To lock a network jack shut and anchor its cable, this hinged side cover must catch two fixed teeth on the cover opposite and give a tie, up to 3 mm wide, a seat on which to clamp a 6 to 8.5 mm jacket. From its upright hinge axis, the covers meet 6.55 mm inboard; the teeth lie 16.55 to 19.15 mm back on a roof 12.2 mm from mid-height, with crests at 13.5 mm and catch faces 13.1 mm inboard. It turns in sockets 2.6 mm wide and 1.3 mm deep, sunk into faces 10 mm above and below mid-height on a 17.1 mm wide body, whose full width ends 5.85 mm behind the axis, bevelled to 14.9 mm at 6.15 mm, and pushes a wire carrier 3 mm forward against 100 N until its rear face, with 1.5 mm corner radii and its side 0.4 mm outboard, is 13.25 mm back; the opposite cams cross at heights of 4.6 to 5.9 mm. Yearly need: 500,000, V-0, opened by hand for rewiring.

Loops that spring over teeth need a tough plastic, so this is PC V0. It is drawn sideways, and a slide above and one below form the loops and their eyes.

Each loop is 1.2 mm thick with two legs about 1.8 mm wide. Its underside is 12.8 mm from mid-height, so it clears the roof by 0.6 mm and drops 0.7 mm behind the tooth. With a rigid root, the 6.7 mm legs would strain 1.5 x 1.2 x 0.7 / 6.7² = 2.8%. The root gives and lowers this, but repeated opening must be tested.

The cable leaves through half a collar of 8.8 mm bore that runs 5.5 mm past the rear wall. A 0.6 mm lip keeps the tie on, and two 0.4 mm ribs inside bite the jacket, so a pull goes into the cover.

The spiral cams sit 6.1 to 7.4 mm from mid-height, clear of the opposite pair. Pegs of 2.4 mm form the hinge.

The part in FreeCAD (millimetres):

```python
"""Loop wing.

The origin is on the jack's plug face, at mid-height, where the covers meet; x points toward the plug, y outboard and z up.
The hinge axis stands at x = -14.25, y = 6.55.
"""

import FreeCAD as App
import Part
from FreeCAD import Vector
from math import cos, radians, sin, sqrt, tan

DRAFT = 0.5
SLOPE = tan(radians(DRAFT))
WALL, PLAY, EDGE, LAP, LEAD = 1.1, 0.1, 0.4, 0.2, 0.5  # usual wall, play a side, edge radius, overlap of features, lead-in
CORE_Z = 10
TOWER_X = -25.9
CABLE_D = 8.8
WING_X, WING_Y, WING_Z, REAR_WALL, SEAM = (-36, -20.6), 8.55, (CORE_Z + PLAY, 12.2), 1.5, 0.15
INSIDE_Y = WING_Y - WALL  # leaves 0.5 beside the wire carrier for the wires' cut ends
ROOF_FRONT, BAND_X, BAND_Z, BAND_R = -18.2, (-26.7, -18.5), 13.1, 0.8
PAD_X, STEP = (-23.6, -19.8), 0.15
EAR_X, EAR_R, DIMPLE_X, DIMPLE_D = -14, 2, -15.3, 1.3
PIVOT_X, PIVOT_Y, PEG_D, PEG_L = -14.25, WING_Y - EAR_R, 2.4, 1.3  # pivot pegs
RECESS_X, RECESS_Z, RECESS_DEPTH = -33.8, (6, 10.7), 0.7
CAM = [(-5, 12.55), (7, 13.55), (19, 14.75)]  # spiral about the pivot, in degrees and radii: 70 N on the wings seat eight wires of 25 N
LOOP_CAM_Z = (6.1, 7.4)
CAM_END = -3.2
CAM_TIP = 2
LOOP_X, LOOP_Y, LOOP_Z, LOOP_R = (-35.4, -28.8), (-8.2, 3.1), (12.8, 14), 0.9
LOOP_KNEE = 1.7
EYE_X = (-33.6, -30.6)
EYE_Y = -6.6
CORNER_R = WALL / 2  # inside corners between the walls, and the collar's root
SADDLE_X = -41.5
TIE_LIP = (1.2, 0.6)
GRIP_X, GRIP_H = (-39.8, -38.2), 0.4  # ribs that the tie draws the jacket onto
ARC_MID = 1 - sqrt(0.5)  # from a square corner to the middle of its arc, along each side, in radii


def both(half):
    return -half, half


def pair(shape):
    """A shape and its mirror image across mid-height."""
    return shape.fuse(shape.mirror(Vector(0, 0, 0), Vector(0, 0, 1)))


def outline(corners, y):
    """A closed wire at y through square corners, each given as x, z and radius."""
    points = [Vector(x, y, z) for x, z, r in corners]
    bends = []
    for i, corner in enumerate(points):
        r = corners[i][2]
        before = (points[i - 1] - corner).normalize()
        after = (points[(i + 1) % len(points)] - corner).normalize()
        bends.append((corner + before * r, corner + (before + after) * (r * ARC_MID), corner + after * r, r))
    edges = []
    last = bends[-1][2]
    for start, middle, end, r in bends:
        edges.append(Part.LineSegment(last, start).toShape())
        if r:
            edges.append(Part.Arc(start, middle, end).toShape())
        last = end
    return Part.Wire(edges)


def rectangle(u, v, y, r=0, inset=0):
    """A rectangle at y between its edges in x and z, drawn in by an inset."""
    left, right, low, high = u[0] + inset, u[1] - inset, v[0] + inset, v[1] - inset
    radius = r - inset if r else 0
    return outline([(x, z, radius) for x, z in ((left, low), (right, low), (right, high), (left, high))], y)


def span(u, v, y, r=0, slope=SLOPE):
    """A drafted block between its edges in x and z, which narrows from y[0] to y[1]."""
    inset = abs(y[0] - y[1]) * slope
    return Part.makeLoft([rectangle(u, v, y[0], r), rectangle(u, v, y[1], r, inset)], True, True)


def round_lowest(solid, radius):
    """Round the upright edges at the lowest y."""
    limit = solid.BoundBox.YMin + LAP
    return solid.makeFillet(radius, [e for e in solid.Edges if e.BoundBox.YMax < limit and e.BoundBox.ZLength > LAP])


def banded_outline(inset, y):
    """The outline of the shell with its raised band, drawn in by an inset."""
    back, front = WING_X[0] + inset, -2 * WALL - inset
    left, right = BAND_X[0] + inset, BAND_X[1] - inset
    roof, band = WING_Z[1] - inset, BAND_Z - inset
    corner_r, band_r = EDGE + PLAY - inset, BAND_R - inset
    upper = [
        (front, roof, corner_r),
        (right, roof, 0),
        (right, band, band_r),
        (left, band, band_r),
        (left, roof, 0),
        (back, roof, corner_r),
    ]
    return outline(upper + [(x, -z, r) for x, z, r in reversed(upper)], y)


def wing_room():
    """The inside of a wing's shell."""
    room = span((WING_X[0] + REAR_WALL, 0), both(WING_Z[0] + (PIVOT_Y - SEAM) * SLOPE), (SEAM, INSIDE_Y))
    edges = [e for e in room.Edges if e.CenterOfMass.y > SEAM + PLAY and e.CenterOfMass.x < PIVOT_X]
    return room.makeFillet(CORNER_R, edges)


def wing_front():
    """Stock for the ears' inner half, which stands a step above the outer."""
    return span((PAD_X[1], -WALL), both(WING_Z[1] + STEP), (SEAM, PIVOT_Y))


def before_ears():
    """The room in front of the roofs, which run out into round ears."""
    reach = WING_Y - 2 * EAR_R
    z = -LOOP_Z[1]
    inner, outer = Vector(EAR_X, reach, z), Vector(EAR_X, WING_Y, z)
    ear = Part.Arc(inner, Vector(EAR_X + EAR_R, WING_Y - EAR_R, z), outer).toShape()
    rest = Part.makePolygon(
        [
            outer,
            Vector(0, WING_Y, z),
            Vector(0, 0, z),
            Vector(ROOF_FRONT - PLAY, 0, z),
            Vector(ROOF_FRONT, reach, z),
            inner,
        ]
    )
    return Part.Face(Part.Wire([ear] + rest.Edges)).extrude(Vector(0, 0, 2 * LOOP_Z[1]))


def peg():
    """The upper pivot peg, with a radius at its root."""

    def at(x, z):
        return Vector(PIVOT_X + x, PIVOT_Y, WING_Z[0] + z)

    start, end = at(PEG_D / 2, PLAY / 2 - LAP), at(PEG_D / 2 + LAP, PLAY / 2)
    middle = at(PEG_D / 2 + LAP * ARC_MID, PLAY / 2 - LAP * ARC_MID)
    rest = Part.makePolygon(
        [
            end,
            at(PEG_D / 2 + EDGE, PLAY / 2),
            at(PEG_D / 2 + EDGE, EDGE),
            at(0, EDGE),
            at(0, -PEG_L),
            at(PEG_D / 2, -PEG_L),
            start,
        ]
    )
    profile = Part.Face(Part.Wire([Part.Arc(start, middle, end).toShape()] + rest.Edges))
    return profile.revolve(at(0, 0), Vector(0, 0, 1), 360)


def cams(z):
    """Two webs whose spiral edges drive the wire carrier home; they run on straight across the seam, for a long swing."""
    spiral = [
        Vector(PIVOT_X - r * cos(radians(angle)), PIVOT_Y - r * sin(radians(angle)), -CORE_Z) for angle, r in CAM
    ]
    side, end, wall = spiral[0].y, spiral[-1].x, WING_X[0] + REAR_WALL
    rest = Part.makePolygon(
        [
            spiral[2],
            Vector(end - PLAY, CAM_END, -CORE_Z),
            Vector(end - CAM_TIP, CAM_END, -CORE_Z),
            Vector(wall, LEAD, -CORE_Z),
            Vector(wall - EDGE, LEAD, -CORE_Z),
            Vector(wall - EDGE, side, -CORE_Z),
            spiral[0],
        ]
    )
    plan = Part.Face(Part.Wire([Part.Arc(*spiral).toShape()] + rest.Edges)).extrude(Vector(0, 0, 2 * CORE_Z))
    plan = round_lowest(plan, LEAD)
    return pair(span((wall - EDGE, TOWER_X), z, (side, CAM_END)).common(plan))


def collar(tip):
    """Half a collar round the cable."""
    root, bore, rim, end = WING_X[0] + EDGE, CABLE_D / 2, CABLE_D / 2 + WALL, tip + LAP
    points = [(root, bore), (root, rim)]
    # a lip keeps the cable tie on, and ribs bite the jacket
    points += [(end + TIE_LIP[0], rim), (end + TIE_LIP[0] - LAP, rim + TIE_LIP[1]), (end + LAP, rim + TIE_LIP[1])]
    points += [(end, rim), (tip, rim - LAP), (tip, bore)]
    for x in GRIP_X:
        points += [(x, bore), (x, bore - GRIP_H), (x + LAP, bore - GRIP_H), (x + LAP + GRIP_H, bore)]
    profile = Part.Face(Part.makePolygon([Vector(x, 0, z) for x, z in points + points[:1]]))
    half = profile.revolve(Vector(0, 0, 0), Vector(-1, 0, 0), 180)
    return half.cut(Part.makeBox(100, WALL, 100, Vector(-50, SEAM - WALL, -50)))


def wing_shell(cam_z, collar_end):
    """The wing without its loops."""
    back, reach, rim = WING_X[0], WING_Y - 2 * EAR_R, CABLE_D / 2 + WALL
    # shell with its raised band
    height = WING_Y - SEAM
    wing = Part.makeLoft([banded_outline(0, SEAM), banded_outline(height * SLOPE, WING_Y)], True, True)
    wing = wing.makeFillet(EDGE - PLAY, [e for e in wing.Edges if e.BoundBox.YMin > WING_Y - PLAY])
    # half of the cable hole
    wing = wing.cut(Part.makeCylinder(CABLE_D / 2, REAR_WALL + LAP, Vector(back, 0, 0), Vector(1, 0, 0)))
    wing = wing.fuse(collar(collar_end)).removeSplitter()
    crown = Part.Vertex(back, rim, 0)
    wing = wing.makeFillet(CORNER_R, [e for e in wing.Edges if e.distToShape(crown)[0] < PLAY])  # the collar's root
    # flat pad on the band
    wing = wing.fuse(span(PAD_X, both(BAND_Z + STEP), (SEAM, PIVOT_Y)))
    wing = wing.fuse(wing_front()).cut(before_ears()).cut(wing_room())
    # cut-out for the jack's body
    wing = wing.cut(span((WING_X[1], 0), both(WING_Z[0]), (PIVOT_Y, WING_Y), slope=-SLOPE))
    # ejector seats
    for z in both(sum(WING_Z) / 2):
        wing = wing.cut(Part.makeCylinder(DIMPLE_D / 2, STEP, Vector(DIMPLE_X, reach, z), Vector(0, 1, 0)))
    wing = wing.fuse(pair(peg()))
    # the wall steps in behind the recesses at the rear edge
    u, v = (back + WALL, RECESS_X + WALL), (cam_z[0] + LAP, WING_Z[0] + EDGE)
    step = Part.makeBox(u[1] - u[0], RECESS_DEPTH, v[1] - v[0], Vector(u[0], INSIDE_Y - RECESS_DEPTH, v[0]))
    wing = wing.fuse(pair(step))
    u, v = (back - WALL, RECESS_X), RECESS_Z
    recess = Part.Face(rectangle(u, v, WING_Y, EDGE)).extrude(Vector(0, -RECESS_DEPTH, 0))
    wing = wing.cut(pair(recess))
    return wing.fuse(cams(cam_z))


def under_loops():
    """The room under the loops, into which the other wing closes."""
    return span((WING_X[0] - WALL, BAND_X[0]), both(LOOP_Z[0]), (LOOP_Y[0], SEAM))


tip, root = LOOP_Y
loops = pair(span(LOOP_X, (WING_Z[0] + EDGE, LOOP_Z[1]), LOOP_Y, EDGE))
# the legs slope down to the roof
knee = Vector(0, LOOP_KNEE, LOOP_Z[1])
slope = Part.Face(
    Part.makePolygon([knee, Vector(0, root, WING_Z[1] + LAP), Vector(0, root, LOOP_Z[1]), knee])
).extrude(Vector(WING_X[0], 0, 0))
loops = loops.cut(pair(slope))
# eyes
loops = loops.cut(span(EYE_X, both(LOOP_Z[1] + WALL), (root, EYE_Y)))
# round tips
tips = Part.makeBox(
    LOOP_X[1] - LOOP_X[0],
    root + WALL - tip,
    2 * (LOOP_Z[1] + WALL),
    Vector(LOOP_X[0], tip, -LOOP_Z[1] - WALL),
)
tips = round_lowest(tips, LOOP_R)
loops = loops.common(tips).cut(under_loops())

result = wing_shell(LOOP_CAM_Z, SADDLE_X).fuse(loops).removeSplitter()
Part.show(result)
```
